To tell a dog ball launcher that a ball is waiting, a small part must turn the ball's light push, about 0.5 N, into the stroke of a sealed switch; saliva reaches it, and 30,000 are needed a year. Its pivot axis is the datum: it turns in 3.2 mm holes in two walls 2.2 mm thick and 6.8 mm apart, and the throat's 3 mm wall, with its inner face 10.5 mm ahead, has a slot 5 mm wide from 6 to 28 mm below the axis. A waiting 63.5 mm ball has its centre 42.3 mm ahead and 18.4 mm below; the switch's pin, 7 mm below, must then be pressed to 3 mm behind the axis, 1.35 mm from its free position (it trips at 0.7 ± 0.3 mm), against 0.75 N, and a return spring of 2.9 mm inside diameter pushes forward with 0.1 N at 23.5 mm below.

The push is small, so friction and leverage decide the shape. Acetal runs dry in plain holes and takes up little water, and a moulding gives pivot, nose and stop in one piece.

The nose touches the ball about 20 mm below the pivot. Switch and spring ask for (0.75 x 7 + 0.1 x 23.5) / 20 = 0.38 N there, against 0.5 N. The margin is thin and should be tested.

With a ball waiting, the 4 mm radius nose lies flush with the throat's wall, so it doesn't obstruct the ball. Without one, the lever swings 11 deg forward, which gives the switch 7 x tan 11° - 3 x (1 / cos 11° - 1) = 1.3 mm of travel, since the lever's back lies 3 mm behind the axis. The pin stays less than 0.1 mm short of free, clear of the earliest trip at 0.4 mm. Its tail, 32 mm below the pivot, then stops on the throat's outside below the slot.

The blade is 3 mm thick, with 1 mm free on each side in the slot. Shoulders 6.4 mm wide centre it between the walls, and 3 mm trunnions with chamfered ends turn in the holes. A small cone on the back seats the spring. The mould parts on the blade's centre plane.

The model, in build123d:

```python
"""Ball lever. The origin lies on the pivot axis, in the blade's centre plane; y points ahead and z up the throat.

Names in _U and _W are places along y and z from the middle of the funnel's rim, above the throat.
The gate is a plunger that reaches into the throat from the front and holds the waiting ball.
"""

import math
from build123d import *

BALL_D = 63.5
WALL = 3  # mouldings
GAP = 0.2  # between mouldings
BORE_R = 36
THROAT_U = -48
WEB_T = 2.2
GATE_W = -102
GATE_STROKE = 25
GATE_TIP = THROAT_U + BORE_R - GATE_STROKE  # the open gate leaves the whole bore free
PLUNGER_D = 8
PLUNGER_CHAMFER = 0.5
BALL_U = THROAT_U - BORE_R + BALL_D / 2  # a waiting ball leans on the throat's rear wall and lies on the plunger's end
BALL_W = GATE_W + PLUNGER_D / 2 + math.sqrt((BALL_D / 2) ** 2 - (GATE_TIP + PLUNGER_CHAMFER - BALL_U) ** 2)
LEVER_U, LEVER_W, LEVER_ARM, LEVER_L, LEVER_SWING = -94.5, -52, 20, 32, 11
LEVER_T, LEVER_BACK, NOSE_R, TRUNNION_D = 3, 3, 4, 3
SWITCH = (6.4, 10.2, 19.8)
POCKET_X = SWITCH[0] / 2 + GAP
RETURN_ARM = 23.5
UP = (Align.CENTER, Align.CENTER, Align.MIN)

centre = (BALL_U - LEVER_U - math.sqrt((BALL_D / 2 + NOSE_R + 0.05) ** 2 - (BALL_W - LEVER_W + LEVER_ARM) ** 2), -LEVER_ARM)
swing = math.radians(LEVER_SWING)
tail = (THROAT_U - BORE_R - WALL - LEVER_U - LEVER_L * math.sin(swing)) / math.cos(swing)  # meets the throat's outside when no ball waits
with BuildPart() as lever:
    with BuildSketch(Plane.YZ):
        with BuildLine():
            nose = CenterArc(centre, NOSE_R, -70, 110)
            Polyline(nose @ 1, (2, -7), (2, 0), (-LEVER_BACK, 0), (-LEVER_BACK, -LEVER_L), (tail, -LEVER_L), (tail, 5.5 - LEVER_L), nose @ 0)
        make_face()
    extrude(amount=LEVER_T / 2, both=True)
    with Locations(Plane.YZ):
        Cylinder(3.2, LEVER_T)
        Cylinder(2.1, 2 * (POCKET_X - GAP))
        Cylinder(TRUNNION_D / 2, 2 * (POCKET_X + WEB_T))
    with Locations(Location((0, -LEVER_BACK, -RETURN_ARM), (90, 0, 0))):
        Cone(1.3, 0.8, 2.5, align=UP)  # seats the spring
    chamfer([lever.edges().group_by(Axis.X)[k][0] for k in (0, -1)], 0.4)

result = lever.part
```
